A begging toy puppy pitches up on its hind legs. This piece carries the left end of the hip shaft in the gearbox wall and passes the shaft's torque to the left leg.

Datum: the hip's axis, with z from the puppy's middle to the left (mm).

- Shaft: steel hexagon, 5 across flats, running right through.
- At z = 0 it butts on its opposite number, which pushes back with 45 N.
- Gearbox wall: bore 9.15, from z 16 to 17.6. The bush goes in from outside.
- The body shell's opening, about z 37, is 11 across.
- The leg's socket starts at z 42, with a 9.9 bore. Its floor, at z 48.6, has four notches: 1 deep, 2.8 wide, 45° flanks, from radius 3.15 to 4.7.
- The leg is pressed on that floor with 45 N, and clicks round when forced at up to 0.55 N m.
- The joint with the leg runs dry. 500,000 a year.

Thrust decides the form. The leg's spring pushes inward with 45 N, and if the gearbox wall took that, the hip would drag. So the bush runs all the way to the middle and butts there on its partner; the two thrusts cancel. Its collar starts at z 17.85 and stays 0.25 mm off the wall.

Acetal slides well in the wall and on the leg's dry teeth, and it moulds in one shot, parted at the collar. The journal tapers from 9 mm at the collar to 8.6 mm at the middle, which is both draft and an easy entry. Toward the leg it narrows to 9.6 mm, free in the socket, and ends in four 45° teeth that ride out when the leg is forced.

The hexagon bore grips the shaft over 14 mm only, closest at its waist, where two core pins meet. Beyond that it opens to a round relief of about 6 mm, so a long shaft slides through without binding.

The part in build123d (millimetres):

```python
"""Hip bush. The hip's axis stands at X 74, Y 42; Z runs from the puppy's middle to the left."""

import math
from build123d import *

DRAFT = 0.6
LEAD_IN = 0.3
WIDE_LEAD_IN = 0.5  # where a piece goes on blind
HIP = (74, 42)
HIP_HEX = (5, 120)
LIMB_JOURNAL = 9.6
LIMB_TEETH = (2.8, 1, 45, 3.15, 4.7)
LIMB_FLOOR = 2.4
LIMB_SPRING = dict(wire=1.1, outer=8.2, active_coils=3.5, free_length=12.9, fitted_length=9)  # 45 N
HIP_SOCKET = (42, HIP_HEX[1] / 2 - LIMB_SPRING["fitted_length"] - LIMB_FLOOR)
CASE_IN = 16
CASE_WALL = 1.6
CASE_OUT = CASE_IN + CASE_WALL
LINK_Z = 21.2  # the collar's end toward the leg
LINK_THICK = 2.6
HIP_JOURNAL = 9
HIP_COLLAR = (10.8, CASE_OUT + 0.25)  # across, from
HIP_GRIP = 7  # of its hexagon, to each side of the waist


def post(at, across, root, end):
    """A drafted round post, or a core pin, of that size at its free end."""
    length = abs(end - root)
    return Solid.make_cone(across / 2 + length * math.tan(math.radians(DRAFT)), across / 2, length, Plane((*at, root), z_dir=(0, 0, end - root)))


def mouth(at, across, z, into, lead=LEAD_IN):
    """The lead-in of a round hole that starts at z and runs that way."""
    return Solid.make_cone(across / 2 + lead, across / 2 - lead, 2 * lead, Plane((*at, z), z_dir=(0, 0, into)))


def nosed(at, across, root, end, draft=0, lead=LEAD_IN):
    """A journal or peg with a lead-in at its free end."""
    length, radius = abs(end - root), across / 2
    corners = [(0, 0), (radius + (length - lead) * math.tan(math.radians(draft)), 0), (radius, length - lead), (radius - lead, length), (0, length)]
    section = Face(Wire.make_polygon([(r, 0, z) for r, z in corners]))
    return Plane((*at, root), z_dir=(0, 0, end - root)) * Solid.revolve(section, 360, Axis.Z)


def ramps(sizes, more=0):
    """Four teeth on an end face, which ride out of their notches when the load is too high."""
    foot, high, flank, inner, outer = sizes
    with BuildPart() as teeth:
        for plane in (Plane.XZ, Plane.YZ):
            with BuildSketch(plane):
                Trapezoid(foot + 2 * more, high + more, flank, align=(Align.CENTER, Align.MIN))
            extrude(amount=2 * outer, both=True)
        Cylinder(outer + 4 * more, 10, mode=Mode.INTERSECT)
        Cylinder(inner - 8 * more, 10, mode=Mode.SUBTRACT)
    return teeth.part


def hexagon(flats, turn=0):
    with BuildSketch() as outline:
        RegularPolygon(flats / 2, 6, major_radius=False, rotation=turn)
    return outline.sketch


def hip_bore(waist, end):
    """A drafted seat for the hip shaft, closest at its waist."""
    with BuildPart() as bore:
        with BuildSketch(Plane.XY.offset(waist)):
            with Locations(HIP):
                add(hexagon(HIP_HEX[0] + 0.02))
        extrude(amount=end - waist, taper=-DRAFT)
    return bore.part


(collar, shoulder), waist, end, relief = HIP_COLLAR, LINK_Z + LINK_THICK, HIP_SOCKET[1], HIP_HEX[0] + 0.95
with BuildPart() as sleeve:
    add(nosed(HIP, HIP_JOURNAL - 2 * shoulder * math.tan(math.radians(DRAFT)), shoulder, 0, DRAFT))
    add([post(HIP, collar, LINK_Z, shoulder), post(HIP, LIMB_JOURNAL, LINK_Z, end), Pos(*HIP, end) * ramps(LIMB_TEETH)])
    for way, far in ((-1, 0), (1, end)):
        step = waist + way * HIP_GRIP
        add([hip_bore(waist, step), post(HIP, relief, far, step), mouth(HIP, relief - 2 * WIDE_LEAD_IN, step, -way, WIDE_LEAD_IN)], mode=Mode.SUBTRACT)

result = sleeve.part
```
